Two skin electrodes pick up muscle signals for a child's prosthetic hand, and each needs a housing: 600 a year. The housing sits in a 27.5 × 18.5 mm window, corner radius 3.25 mm, in the wall of a socket, and seals on a flat seat round that window, 3 mm out from the electrode's skin face, through a 0.5 mm gasket that is squeezed to 0.4 mm. Two M2 screws, 11.8 mm either side of the centre across the window, pull it down. Inside it holds a 24.4 × 15.4 × 0.8 mm amplifier board, and three metal contacts with 3.5 mm shanks, 9 mm apart along the centre line, which pass through to the skin and carry the board 3 mm above the skin face. A 1.6 mm lead leaves sideways, 7.5 mm from the centre. A flat lid closes the back. Sweat is constant.

At 600 a year, a small box with thin walls and a flange halfway up is printed in PA12 powder, which needs no mould. Printed nylon is porous, so it is lacquered against sweat.

The body is 27 × 18 mm, which leaves 0.25 mm a side in the window, and 5.8 mm high with 1 mm walls. The inside is 25 × 16 mm, 0.3 mm clear of the board all round. Three bosses, 5.5 mm across, guide the contacts, which are bedded in silicone to keep sweat out of their 3.7 mm bores, and support the board at 3 mm; 2 mm remain above it for components and screw heads.

A 1.2 mm flange starts 3.4 mm up, reaches 1.8 mm out to press the gasket, and widens into two ears for the screws. The edge on the skin is rounded to 0.8 mm. The lead lies in a 1.7 mm notch in the rim, closed by the lid.

CAD program (CadQuery, mm):

```python
"""Electrode case."""

import cadquery as cq

ELECTRODE_L, ELECTRODE_W, ELECTRODE_H, ELECTRODE_R, ELECTRODE_WALL = 27, 18, 5.8, 3, 1
EAR_Y = 11.8
EAR_Z = 3.4
EAR_T = 1.2
EAR_W = 5.6
FLANGE_W = 1.8
STUD_PITCH = 9
STUD_D = 3.5
STUD_L = 3
LEAD_X = 7.5
STUDS = [(k * STUD_PITCH, 0) for k in (-1, 0, 1)]
UP = (True, True, False)


def electrode_flange(grow):
    """The flange round an electrode with its two ears, grown all round."""
    return (
        cq.Sketch()
        .rect(ELECTRODE_L + 2 * (FLANGE_W + grow), ELECTRODE_W + 2 * (FLANGE_W + grow))
        .vertices()
        .fillet(ELECTRODE_R + FLANGE_W + grow)
        .reset()
        .slot(2 * EAR_Y, EAR_W + 2 * grow, angle=90)
        .clean()
    )


case = (
    cq.Workplane("XY")
    .box(ELECTRODE_L, ELECTRODE_W, ELECTRODE_H, centered=UP)
    .edges("|Z")
    .fillet(ELECTRODE_R)
    .faces("<Z")
    .edges()
    .fillet(0.8)
)

# the flange that presses the gasket on the socket
flange = (
    cq.Workplane("XY", origin=(0, 0, EAR_Z))
    .placeSketch(electrode_flange(0))
    .extrude(EAR_T)
    .cut(
        cq.Workplane("XY", origin=(0, 0, EAR_Z))
        .pushPoints([(0, -EAR_Y), (0, EAR_Y)])
        .circle(1.2)
        .extrude(EAR_T)
    )
)
case = case.union(flange)

pocket = (
    cq.Workplane("XY", origin=(0, 0, ELECTRODE_WALL))
    .box(ELECTRODE_L - 2 * ELECTRODE_WALL, ELECTRODE_W - 2 * ELECTRODE_WALL, ELECTRODE_H, centered=UP)
    .edges("|Z")
    .fillet(ELECTRODE_R - ELECTRODE_WALL)
)
case = case.cut(pocket)

case = case.union(cq.Workplane("XY").pushPoints(STUDS).circle(STUD_D / 2 + 1).extrude(STUD_L))
case = case.cut(cq.Workplane("XY").pushPoints(STUDS).circle(STUD_D / 2 + 0.1).extrude(STUD_L))

# notch for the lead, which is sealed in with the lid
notch = cq.Workplane("XY", origin=(LEAD_X, -ELECTRODE_W / 2, ELECTRODE_H)).box(1.7, 4, 3.4)
case = case.cut(notch)

result = case
```
